A window cleaning robot carries its water in a clear copolyester tank, and this lid closes it for good. The user must see the level through the robot's face and refill there from a bottle. The tank's rim is flat, 1.6 mm thick, and follows an angular outline of about 65 x 80 mm. Heights count from this rim. The face has a window of 70.8 x 21.3 mm with round ends, and its curved surface lies 9 to 24 mm above the rim; the lid should fill the window flush. A silicone plug will close the filler at the window's higher part. The water presses with about 0.01 bar. 60,000 a year, and none may leak over the electronics.

The joint must be tight for life, so the lid is moulded in the tank's own copolyester and welded to it by ultrasound. A sharp ridge, 0.4 mm high, runs round the joint and melts first. Inside it a lip 1.2 mm deep drops into the tank with 0.1 mm of clearance, to hold the lid in place during the weld.

From the flat plate, 1.6 mm thick like the tank's wall, a hollow dome rises through the window and ends in the face's own curve. It is 70.3 x 20.8 mm at its foot and narrows upward by 0.6 degrees a side, which leaves a gap of 0.35 mm at the window's low end and 0.5 mm at its high end. A polished cavity keeps it clear, so the dome is level gauge and extra volume at once.

The filler is an opening of 24.6 x 11 mm in the dome, measured along its slope. A neck thickens its edge to 2.8 mm to give the plug something to grip, and a chamfered mouth guides it in.

The part in CadQuery (millimetres):

```python
"""Tank lid.

Z counts from the glass that the robot cleans, so the tank's rim lies at Z = 50 (TANK_TOP).
"""

from math import acos, atan2, cos, degrees, radians, sin, sqrt
import cadquery as cq

THIN = 1.6
SLIGHT_DRAFT = 0.6
RIDGE_TIP = 0.1
LID_RIDGE = 0.4
LID_FILM = 0.12
END_Y = 72.0
FACE_Z = 82.4
CROWN_R = 115.0
FLANK_R = 190.0
CROWN_ANGLE = 22.5
GAUGE, GAUGE_L, GAUGE_W = (-21.5, -79.0), 70.0, 20.5
PLUG_Y = -62.0
FILLER_L = 24.0
FILLER_W = 11.0
FILLER_DEPTH = 2.8
TANK_R = 51.0
TANK_Y = -42.5
TANK_X = -8.5
TANK_BAY = (14.0, -92.0)
TANK_TOP = 50.0
TANK_CORNER = 4.0


def prism(outline, z0, z1):
    """An outline at z0, extruded to z1."""
    return cq.Workplane(origin=(0, 0, z0)).placeSketch(outline).extrude(z1 - z0)


def taper(rows):
    """A body through rows of (outline, height)."""
    outlines = [outline.moved(cq.Location((0, 0, z))) for outline, z in rows]
    return cq.Workplane().placeSketch(*outlines).loft(ruled=True)


def face_height(y, depth=0.0):
    """Height of the face at y, or of the surface that lies depth under it."""
    turn, y = radians(CROWN_ANGLE), abs(y)
    if y <= (CROWN_R - depth) * sin(turn):
        return FACE_Z - CROWN_R + sqrt((CROWN_R - depth) ** 2 - y ** 2)
    span = CROWN_R + FLANK_R
    return FACE_Z - CROWN_R + span * cos(turn) - sqrt((FLANK_R + depth) ** 2 - (span * sin(turn) - y) ** 2)


def under_face(depth):
    """All that lies more than depth under the face."""
    knee, end = (CROWN_R - depth) * sin(radians(CROWN_ANGLE)), 180
    spot = lambda y: (y, face_height(y, depth))
    return (
        cq.Workplane("YZ")
        .moveTo(*spot(-end))
        .threePointArc(spot((-end - knee) / 2), spot(-knee))
        .threePointArc(spot(0), spot(knee))
        .threePointArc(spot((knee + end) / 2), spot(end))
        .lineTo(end, -20)
        .lineTo(-end, -20)
        .close()
        .extrude(120, both=True)
    )


def filler(rows):
    """An upright body through rows of (width, depth), each a copy of the filler's outline that lies parallel to the face."""
    (y0, z0), (y1, z1) = [(y, face_height(y)) for y in (PLUG_Y - FILLER_L / 3, PLUG_Y + FILLER_L / 3)]
    slope = atan2(z1 - z0, y1 - y0)
    straight = (FILLER_L - FILLER_W) / cos(slope)
    outlines = [
        cq.Sketch()
        .slot(straight, width, 90)
        .moved(cq.Location((GAUGE[0], PLUG_Y, (z0 + z1) / 2 - depth), (degrees(slope), 0, 0)))
        for width, depth in rows
    ]
    return cq.Workplane().placeSketch(*outlines).loft(ruled=True)


def tank_outline(inset):
    radius, right, near = TANK_R - inset, TANK_X - inset, TANK_Y - inset
    bay_x, bay_y, end = TANK_BAY[0] - inset, TANK_BAY[1] + inset, (right, -END_Y - sqrt(radius ** 2 - right ** 2))
    half = acos(-right / radius) / 2
    wire = (
        cq.Workplane()
        .polyline([(-radius, -END_Y), (-radius, near), (bay_x, near), (bay_x, bay_y), (right, bay_y), end])
        .threePointArc((-radius * cos(half), -END_Y - radius * sin(half)), (-radius, -END_Y))
        .close()
        .val()
    )
    return (
        cq.Sketch()
        .face(wire)
        .vertices()
        .filter(lambda v: abs(v.Y + END_Y) > 1 and abs(v.X - right) + abs(v.Y - bay_y) > 0.1)
        .fillet(TANK_CORNER - inset)
        .reset()
        .vertices(cq.selectors.NearestToPointSelector((right, bay_y, 0)))
        .fillet(2 + inset)
        .reset()
    )


def gauge(inset):
    """The tank's dome that shows in the face; with an inset, the room inside."""
    return (
        cq.Workplane(origin=(*GAUGE, TANK_TOP))
        .slot2D(GAUGE_L + 0.3 - 2 * inset, GAUGE_W + 0.3 - 2 * inset, 90)
        .extrude(FACE_Z - TANK_TOP, taper=SLIGHT_DRAFT)
        .intersect(under_face(inset))
    )


welded = True  # as it sits on the tank, with its ridge melted down; False gives the lid as moulded, with the ridge

land = TANK_TOP if welded else TANK_TOP + LID_FILM
lid = prism(tank_outline(0), land, TANK_TOP + THIN)
if not welded:  # a director of 90 degrees over the middle of the tank's rim
    outer, inner = [
        taper([
            (tank_outline(THIN / 2 + side * (RIDGE_TIP / 2 + LID_RIDGE)), land),
            (tank_outline(THIN / 2 + side * RIDGE_TIP / 2), land - LID_RIDGE),
        ])
        for side in (-1, 1)
    ]
    lid = lid.union(outer).cut(inner).union(prism(tank_outline(THIN + 0.1), land, TANK_TOP))
lid = (
    lid
    .union(prism(tank_outline(THIN + 0.1), TANK_TOP, TANK_TOP - 1.2))  # the weld's locating lip
    .cut(prism(tank_outline(THIN + 1.2), TANK_TOP, TANK_TOP - 1.2))
    .union(gauge(0))
    .cut(gauge(THIN))
    # The filler's neck, with a chamfered mouth
    .union(filler([(FILLER_W + 2.5, 1), (FILLER_W + 2.4, FILLER_DEPTH)]))
    .cut(filler([(FILLER_W + 2.4, -0.6), (FILLER_W, 0.6), (FILLER_W, 4)]))
)

result = lid
```
